Needed: 400 a year. In the base of a service robot, four posts hold the electronics deck, and all that stands on it, above the floor plate.
- Distance from the floor plate's top to the deck's underside: 212 mm.
- At each end two M5 screws, 20 mm apart across the robot, come through a 4 mm plate and reach 12 mm into the post.
- Load on each: 184 N downward, and 40 N fore and aft when the robot brakes.
- The front posts also back the bumper's guides. A guide is 20 mm wide, its middle is 8 mm outboard of the post's, and it bears on a flat face 10 mm ahead of the screws.
- Dry, indoors.

The guide reaches 8 + 10 = 18 mm from the post's middle, so the post must be at least 36 mm wide, and its face must lie 10 mm ahead of the screws. A stock 20 × 40 slotted aluminium profile fits both, with the 40 mm side across the robot. Its two cores are 20 mm apart and 4.2 mm wide, ready for M5 taps, so the part is only sawn to 212 mm and tapped 16 mm deep at both ends.

Braking is the load to check. 40 N over 212 mm, held at both ends, gives 4.2 N m at each end. The screws work against the post's edge, 10 mm away, so the pair carries 420 N, or 210 N a screw. That is little for M5 with 12 mm of thread in aluminium. The downward load doesn't matter in a section of this size.

The part in CadQuery (millimetres):

```python
"""Base post."""

import cadquery as cq

SIDES = (-1, 1)  # right, left


def row_x(pitch):
    return [(side * pitch / 2, 0) for side in SIDES]


PLATE = 4
FLOOR_Z = 50
DECK_Z = 266
FLOOR_TOP = FLOOR_Z + PLATE
PROFILE_W, PROFILE_L, PROFILE_SLOT, PROFILE_LIP, PROFILE_TAP = 20, 40, 6.2, 1.6, 16  # series 20, slot 6


def profile(length):
    """20 x 40 with six slots, two screw ports and a void; 40 lies along x."""
    half, mouth = PROFILE_W / 2, PROFILE_SLOT / 2
    flank = [(mouth, half + 1), (mouth, half - PROFILE_LIP), (5.2, half - PROFILE_LIP), (5.2, 6.6), (2.5, 3.9)]
    post = cq.Workplane("XY").rect(PROFILE_L, PROFILE_W).extrude(length).edges("|Z").fillet(1.5)

    slot = cq.Workplane("XY").polyline([(-u, v) for u, v in flank] + flank[::-1]).close().extrude(length)
    for u in SIDES:
        for turn in (0, 180, -90 * u):
            post = post.cut(slot.rotate((0, 0, 0), (0, 0, 1), turn).translate((u * half, 0, 0)))

    void = (
        cq.Workplane("XY")
        .polyline([(6, -2.6), (6, 2.6), (2.8, 5.8), (2.8, 8.2), (-2.8, 8.2), (-2.8, 5.8), (-6, 2.6), (-6, -2.6), (-2.8, -5.8), (-2.8, -8.2), (2.8, -8.2), (2.8, -5.8)])
        .close()
        .extrude(length)
    )
    ports = cq.Workplane("XY").pushPoints(row_x(PROFILE_W)).circle(2.1).extrude(length)
    post = post.cut(void).cut(ports)

    for end in ("<Z", ">Z"):
        post = post.faces(end).workplane(origin=(0, 0, 0)).pushPoints(row_x(PROFILE_W)).hole(5, PROFILE_TAP)
    return post


def make_base_post():
    return profile(DECK_Z - FLOOR_TOP)


result = make_base_post()
```
